A belt gearmotor has to be carried beyond the end of a machine bed, on the bed's rear face, where 8 mm slots run 60 and 100 mm above the deck. Measured outwards from the bed's end and up from the deck, the gearhead's axis is at 50 and 107 mm, with a 68 mm pilot and four M6 threads on an 80 mm circle at 45 degrees, and its belt pulls up to 2,000 N toward the bed in a plane 40 mm in front of the rear face. A partition screws on with an M4 screw at 104 mm out and 135 mm up, a cover rests at 152 mm up with M4 screws at 20 and 85 mm out, all three 5 mm behind the rear face, and a carriage passes 136 mm above the deck, from 32 mm inside the bed's end; 20 are needed a year.

The belt pulls in front of the plate, so it bends the plate as well as drawing it along. With 10 mm thickness the lever is 45 mm and the moment 90 N·m. Across the pilot hole 44 mm of height remains, and the stress is 90,000 / (44 × 10² / 6) = 123 MPa even without the gearhead's stiffness. That suits 6061-T6.

Four M6 screws hold it to the slots in two columns, 15 and 40 mm in from the bed's end. The farther pair takes about 880 N each, as 80 N·m at the bed's face levers the plate on that end.

The top is at 152 mm over the gearhead, to carry the cover, and drops to 115 mm beside the bed, so the carriage clears it by 21 mm. It is milled from rolled 6061-T6 plate with a 68.1 mm pilot bore; cast tooling plate yields at about 105 to 130 MPa, too near the stress above. The M4 threads in its edges follow in a jig.

The part in FreeCAD (millimetres):

```python
"""Drive plate. Carries the gearmotor on the bed's rear slots.
The bed's end is x = 370, with outwards toward -X; its rear face is y = 370, and the deck is z = 0."""

import math
import FreeCAD as App
import Part
from FreeCAD import Vector

X, Y, Z = Vector(1, 0, 0), Vector(0, 1, 0), Vector(0, 0, 1)
PITCH = {3: 0.5, 4: 0.7, 5: 0.8, 6: 1, 8: 1.25, 12: 1.75}
TAP_DRILL = {3: 2.5, 4: 3.3, 5: 4.2, 6: 5, 8: 6.8, 12: 10.2}
CLEARANCE = {3: 3.4, 4: 4.5, 5: 5.5, 6: 6.6, 8: 9}
DRILL_POINT = 0.3  # height of a 118 degree point, times the diameter
BED_CELL = 40
PARTITION_X = 266
BED_Y = 330
BED_REAR = BED_Y + BED_CELL
FACE_SLOT_Z = (1.5 * BED_CELL, 2.5 * BED_CELL)
BELT_Z = 146
DRIVE_R = 39
DRIVE_AT = (320, BELT_Z - DRIVE_R)
END_PLATE = 10
END_PLATE_Z = (40, 152)
DRIVE_BOLT_X = (385, 410)
GEARHEAD_PILOT = 68
GEARHEAD_CIRCLE = 80
GUARD_BOLT_X = (285, 350)
DRIVE_EDGE_BOLT_Z = 135


def polar(centre, radius, angle):
    return centre[0] + radius * math.cos(math.radians(angle)), centre[1] + radius * math.sin(math.radians(angle))


def at_y(y, points):
    return [Vector(x, y, z) for x, z in points]


def holes(points, way, d, depth):
    return [Part.makeCylinder(d / 2, depth, p, way) for p in points]


def cones(points, way, d, height):
    return [Part.makeCone(d / 2, 0, height, p, way) for p in points]


def blind_holes(points, way, d, depth):
    return holes(points, way, d, depth) + cones([p + way * depth for p in points], way, d, DRILL_POINT * d)


def tapped(shape, points, way, m, depth):
    """Blind threads, drilled three pitches deeper."""
    shape = shape.cut(holes(points, way, m, depth))
    return shape.cut(blind_holes(points, way, TAP_DRILL[m], depth + 3 * PITCH[m]))


def outline(y, low, top):
    """The plate's profile, with its inner corner rounded."""
    right, step_x, step_z, r = 422, 368, 115, 8
    start, middle, end = at_y(y, [
        (step_x + r, step_z),
        polar((step_x + r, step_z + r), r, 225),
        (step_x, step_z + r),
    ])
    before = at_y(y, [(PARTITION_X, low), (right, low), (right, step_z)]) + [start]
    after = [end] + at_y(y, [(step_x, top), (PARTITION_X, top), (PARTITION_X, low)])
    edges = Part.makePolygon(before).Edges
    edges.append(Part.Arc(start, middle, end).toShape())
    edges += Part.makePolygon(after).Edges
    return Part.Face(Part.Wire(edges))


def gearhead_bolts():
    return [polar(DRIVE_AT, GEARHEAD_CIRCLE / 2, 45 + 90 * k) for k in range(4)]


def drive_bolts():
    return list(zip(DRIVE_BOLT_X, FACE_SLOT_Z[::-1])) + list(zip(DRIVE_BOLT_X, FACE_SLOT_Z))


low, top = END_PLATE_Z
back = BED_REAR + END_PLATE
plate = outline(back, low, top).extrude(-Y * END_PLATE)
plate = plate.cut(holes(at_y(back, [DRIVE_AT]), -Y, GEARHEAD_PILOT + 0.1, END_PLATE))
plate = plate.cut(holes(at_y(back, gearhead_bolts() + drive_bolts()), -Y, CLEARANCE[6], END_PLATE))
plate = tapped(plate, [Vector(x, BED_REAR + END_PLATE / 2, top) for x in GUARD_BOLT_X], -Z, 4, 8)
plate = tapped(plate, [Vector(PARTITION_X, BED_REAR + END_PLATE / 2, DRIVE_EDGE_BOLT_Z)], X, 4, 8)

result = plate.removeSplitter()
Part.show(result)
```
